A green lamp on a circuit board has to show at the surface of a robot's top cover, and this piece brings its light up; 60,000 a year. The cover has a slot of 1.6 x 4.4 mm that runs 4.1 mm from the end of an inner boss, 5 mm wide, to the outer surface. That surface is arched, with a radius of 270 mm across the slot and 1110 mm along it, and falls by 3° toward the button there. Measured from that boss end, the board's face lies 13.6 mm below, and the lamp needs the last 1.5 mm. Lengthwise, a moving button flange begins 3 mm from the slot's centre. Splashes reach the outside, and no load acts but a passing fingertip.

The light has to cross about 16 mm of housing, so the piece is a solid bar of clear PC, moulded in one shot.

A blade of 1.45 x 4.25 mm fills the slot with 0.15 mm of play and ends flush, curved like the cover. Below it the bar widens to 3.2 mm. That shoulder meets the boss, sets the height and keeps the guide from slipping out through the slot, while glue holds it against a fingertip; the wider bar also gives the lamp more face to shine into.

The length stays at 4.25 mm, so the bar clears the button's flange by 0.9 mm. The foot stops 1.8 mm over the board, just above the lamp. The mould parts at the shoulder, and the lower bar tapers by 0.8° a side to leave it.

The part in CadQuery (millimetres):

```python
"""Light guide. z points outward along the slot's centre line, and the button lies toward +y.
The boss end is at z = 73.2, the board's face at z = 59.6."""

import cadquery as cq

DRAFT = 0.8
CROWN_Z = 79.4
ARCH_ALONG = 1110
COLLAR_Z = 73.2
GUIDE_AT, GUIDE_W, GUIDE_L, GUIDE_PLAY = (0, 57.5), 1.6, 4.4, 0.15
BOARD_Z = 58
BOARD_T = 1.6
BOARD_TOP = BOARD_Z + BOARD_T


def arch_pole(y, a, b, drop=0):
    """A control point of the top's arch; a and b are the ends whose tangents meet there."""
    return y, CROWN_Z - drop - (a + GUIDE_AT[1]) * (b + GUIDE_AT[1]) / (2 * ARCH_ALONG)


half, blade = (GUIDE_L - GUIDE_PLAY) / 2, (GUIDE_W - GUIDE_PLAY) / 2

# The body narrows from the collar toward the board
guide = (
    cq.Workplane("YX", origin=(0, 0, COLLAR_Z))
    .rect(2 * half, 2 * GUIDE_W)
    .extrude(COLLAR_Z - (BOARD_TOP + 1.8), taper=DRAFT)
)

# The blade ends 0.6 under the top's arch
top = [
    arch_pole(half, half, half, 0.6),
    arch_pole(0, -half, half, 0.6),
    arch_pole(-half, -half, -half, 0.6),
]
guide = guide.union(
    cq.Workplane("YZ")
    .moveTo(-half, COLLAR_Z)
    .lineTo(half, COLLAR_Z)
    .lineTo(*top[0])
    .bezier(top)
    .close()
    .extrude(blade, both=True)
)

result = guide
```
